Background: in a pallet truck's lift linkage, two pairs of arms turn together about one cross shaft. This part joins the arms and runs on the shaft.

Requirements, measured from the truck's centreline:
- The shaft is 25 mm across and fixed in bosses whose inner faces are 180 mm out on each side.
- Dry bushes, 25 × 28 × 25 mm long, sit one at each end.
- The long arms are plates from 116 to 131 mm out, the short arms from 154 to 174 mm out. All four are welded on.
- Each short arm takes 11 kN at 102 mm from the shaft's axis, and the long arm beside it reacts the torque.
- The part swings through 26 degrees at each lift.
- Both bushes must line up after welding.
- 200 a year, indoors.

Torque between neighbouring arms decides the section: 11 kN × 102 mm = 1,120 N·m. A tube 42 across with a 26 bore carries it at 90 MPa in shear, well inside S355, which also welds readily to the arms.

The tube is 358 long, which leaves 1 mm to the boss at each end. The 26 bore clears the shaft, so only the bushes touch it. Each end has a seat of 28 diameter, 26 deep, for a 25 mm bush. The seats end at 153 mm from the centreline, 1 mm inside the short arms' inner faces. In that millimetre the wall is 7 mm and the shear 96 MPa, still well inside S355; the rest of the stretch between the arms keeps the full 8 mm.

Four arm welds will pull the tube out of true. The blank is therefore turned first, with its seats left at 27, and both are line-bored to 28 once the arms are on, with one bar through the 26 bore. A reamer would only follow the bent hole. Powder coat follows, with the seats plugged so that the bushes still go in.

The model, in CadQuery:

```python
"""Rocker tube."""

from math import radians, tan
import cadquery as cq

SHAFT_D = 25
ROCKER_D = 42
ROCKER_HALF = 179
ROCKER_BORE, ROCKER_SEAT = 26, (SHAFT_D + 3, 26)  # seat: diameter, depth
POINT = tan(radians(31))  # depth of a drill's point for each mm of radius

seat_d, seat_depth = ROCKER_SEAT
seat_z = ROCKER_HALF - seat_depth
bore_z = seat_z - (seat_d - ROCKER_BORE) / 2 * POINT  # where the drill's point meets the bore

result = (
    cq.Workplane("XZ")
    .polyline([
        (ROCKER_D / 2, -ROCKER_HALF),
        (ROCKER_D / 2, ROCKER_HALF),
        (seat_d / 2, ROCKER_HALF),
        (seat_d / 2, seat_z),
        (ROCKER_BORE / 2, bore_z),
        (ROCKER_BORE / 2, -bore_z),
        (seat_d / 2, -seat_z),
        (seat_d / 2, -ROCKER_HALF),
    ])
    .close()
    .revolve(360, (0, 0), (0, 1))
)
```
